- Purpose: hold the upper end of a hanging cable loop that rides up and down with a robot's lift.
- The steel lift plate is above; the clip's screw must sit 78 mm below its underside.
- The clip is a bought P-clip with a 12 mm band and a hole for an M5 screw. It lies flat against the hanger.
- Load: two cables and their sway, under 20 N in any direction.
- Only one side can be reached with a tool once the lift is in the robot.
- Cables must not chafe on corners.
- 1,200 a year.

So small a load needs only a strip. I cut it from 5 mm S355, 20 mm wide and 88 mm long, and weld its top edge under the plate. At 20 N across its flat side, the bending at the weld is 20 × 78/(20 × 5²/6) = 19 MPa.

The thickness comes from the screw rather than the load. An M5 thread tapped straight into 5 mm has about six turns, so no nut has to be held behind. The strip is 8 mm wider than the clip's band. It ends 10 mm below the screw, with 6 mm radii on the two lower corners, where the cables swing.

The model, in CadQuery:

```python
"""Cable hanger. Drawn about its screw, with y up; welded under the lift plate."""

import cadquery as cq

FRAME_Z = 246
LOOP_Z = 168
HANGER_W, HANGER_T = 20, 5

HANGER_H = FRAME_Z - LOOP_Z + 10

result = (
    cq.Workplane("XY")
    .center(0, -10 + HANGER_H / 2)
    .rect(HANGER_W, HANGER_H)
    .extrude(HANGER_T)
    .edges("|Z and <Y")
    .fillet(6)
    .cut(cq.Workplane("XY").circle(5 / 2).extrude(HANGER_T))
)
```
